- Job: one half of a long side of a conveyor frame. It carries a guide rail on its top face.
- Datum: x = 0 at the side's middle, where the other half butts square; y = 0 on the rail's line, inward positive; z = 0 at the top.
- Corner: a cross-wise beam of the same section meets it on a 45° plane through x = 1513.8, y = -20. A 26 mm corner plate lies flush with the top from x = 1170.8 outward and must be free to shift 0.5 mm.
- The plate's M6 screws: x = 1463.8 from above; 1213.8 and 1353.8 from below, 55 long, needing 13 mm of thread in the plate.
- Rail screws: M6 every 40 mm along y = 0. Feet and accessories fix along both sides, anywhere at z = -60 and up to the corner plate at z = -20. An air cylinder's hanger and the nut of the screw at x = 1463.8 fix underneath, along y = 0.
- Splice: two steel bars, 12 x 6, reach 204 mm into each half, one underneath along y = 0 and one in the inner side at z = -60.
- Load: pallets of 160 N, 730 mm apart and each on two carriages 300 mm apart, rolling between supports at x = 0 and 1404; sag under 0.3 mm.
- Our mill has 1.7 m of travel. 40 a year.

Fixings every 40 mm on top and anywhere along two lines on each side and one underneath call for slotted profile. I take 40 x 80 in 6063-T6, standing upright. Its second moment is about 90 cm⁴, so two pallets astride the middle of the 1404 mm, four loads of 80 N at 187 and 487 mm from the supports, give 0.19 mm of sag.

At 1514 mm the piece fits the mill. One end stays square for the butt joint and the other is mitred at 45°. From x = 1170.3 outward the top is milled down by 26 mm, so the corner plate lies flush with its 0.5 mm of play. The three screw holes are 7 mm for M6, which lets the plate shift before it is tightened.

The two screws from below start in 11 mm counterbores, 12.5 deep. Of the 54 mm left under the plate they cross 41.5, so a 55 mm screw has 13.5 mm in the plate's thread.

The part in build123d (millimetres):

```python
"""Downstream beam."""

from build123d import *

PITCH = 15.875
TEETH, PALLETS, PALLET_LINKS, SHORT_LINKS = 52, 10, 46, 41
LINKS = PALLETS * PALLET_LINKS
SHORT_RUN = SHORT_LINKS * PITCH
LONG_RUN = (LINKS - TEETH) / 2 * PITCH - SHORT_RUN
BEAM_W, BEAM_H, BEAM_R, CORE_D = 40, 80, 2, 6.8
FACE = BEAM_W / 2
UPPER_SLOT, LOWER_SLOT, LIP, SLOT_DEPTH = -20, -60, 4.5, 12.2
SLOT_HALF = [(4.25, 0), (4.25, LIP), (10, LIP), (10, 7), (4.8, SLOT_DEPTH)]
VOID_HALF = [(5.8, -12.7), (11, -7.5), (17.5, -7.5), (17.5, 7.5), (11, 7.5), (5.8, 12.7)]
CORNER_VOID, CORNER_VOID_IN = 4.5, 5
RAIL_R = 200
PLATE_T = 26
PLATE_IN = 123
PLATE_OUT = RAIL_R + FACE
TOP_BOLTS, UNDER_BOLTS, UNDER_SUNK = (170,), (-80, 60), 12.5  # those under the rail go in from below
BEAM_HOLE, NOTCH_PLAY = 7, 0.5  # each plate can be drawn up to the straight rails' ends before it is tightened
SCREW_HOLES = {4: (4.5, 8, 4.5), 5: (5.5, 10, 5.5), 6: (6.6, 11, 6.5), 8: (9, 15, 8.5), 10: (11, 18, 10.5)}
DOWN = Vector(0, 0, -1)
X = Vector(1, 0, 0)
UNDER = (Align.CENTER, Align.CENTER, Align.MAX)


def pair(span):
    return (-span / 2, span / 2)


def grid(length, width):
    return [(x, y) for x in pair(length) for y in pair(width)]


def both_sides(half):
    return half + [(-x, y) for x, y in reversed(half)]


def facing(at, z_dir, x_dir=None):
    return Plane(origin=at, x_dir=x_dir, z_dir=z_dir).location


def outline(points, plane=Plane.XY, radius=0):
    turning = sum(a[0] * b[1] - a[1] * b[0] for a, b in zip(points, points[1:] + points[:1]))
    with BuildSketch(plane) as sketch:
        Polygon(*(points if turning > 0 else points[::-1]), align=None)
        if radius:
            fillet(sketch.vertices(), radius)
    return sketch.sketch


def block(xs, ys, zs, mode=Mode.ADD):
    with Locations((sum(xs) / 2, sum(ys) / 2, sum(zs) / 2)):
        Box(xs[1] - xs[0], ys[1] - ys[0], zs[1] - zs[0], mode=mode)


def drilled(mouths, diameter, depth):
    with Locations(*mouths):
        Cylinder(diameter / 2, depth, align=UNDER, mode=Mode.SUBTRACT)


def profile_section(plane=Plane.XY):
    """Profile 40 x 80, hanging from its top face."""
    groove = outline(both_sides(SLOT_HALF))
    mouths = [(0, 0, 180), (0, -BEAM_H, 0)] + [(s * FACE, z, s * 90) for s in (-1, 1) for z in (UPPER_SLOT, LOWER_SLOT)]
    with BuildSketch(plane) as section:
        with Locations((0, -BEAM_H / 2)):
            RectangleRounded(BEAM_W, BEAM_H, BEAM_R)
            Polygon(*both_sides(VOID_HALF), align=None, mode=Mode.SUBTRACT)
            with Locations(*grid(BEAM_W - 2 * CORNER_VOID_IN, BEAM_H - 2 * CORNER_VOID_IN)):
                Rectangle(CORNER_VOID, CORNER_VOID, mode=Mode.SUBTRACT)
        with Locations((0, UPPER_SLOT), (0, LOWER_SLOT)):
            Circle(CORE_D / 2, mode=Mode.SUBTRACT)
        with Locations(*[Location((x, y, 0), turn) for x, y, turn in mouths]):
            add(groove, mode=Mode.SUBTRACT)
    return section.sketch


def in_line(xs, z=0):
    return [Pos(x, 0, z) for x in xs]


def beam_holes(run, bolts, ends=(-1, 1)):
    return [end * (run / 2 + t) for end in ends for t in bolts]


def under_bolts(run, ends=(-1, 1)):
    return [facing((x, 0, -BEAM_H), DOWN, X) for x in beam_holes(run, UNDER_BOLTS, ends)]


def notch_start(run):
    return run / 2 - PLATE_IN - NOTCH_PLAY


run = LONG_RUN
ends = (1,)

with BuildPart() as part:
    for end in ends:
        extrude(profile_section(Plane.YZ), amount=end * (run / 2 + PLATE_OUT))
    mitres = both_sides([(run / 2 + RAIL_R - y, y) for y in (-BEAM_W, BEAM_W)])
    extrude(outline(mitres), amount=2 * BEAM_H, both=True, mode=Mode.INTERSECT)
    for end in ends:  # the corner plates lie flush with the deck
        block(sorted((end * notch_start(run), end * run)), pair(2 * BEAM_W), (-PLATE_T, 0), Mode.SUBTRACT)
    drilled(in_line(beam_holes(run, TOP_BOLTS + UNDER_BOLTS, ends)), BEAM_HOLE, BEAM_H)
    drilled(under_bolts(run, ends), SCREW_HOLES[6][1], UNDER_SUNK)

result = part.part
```
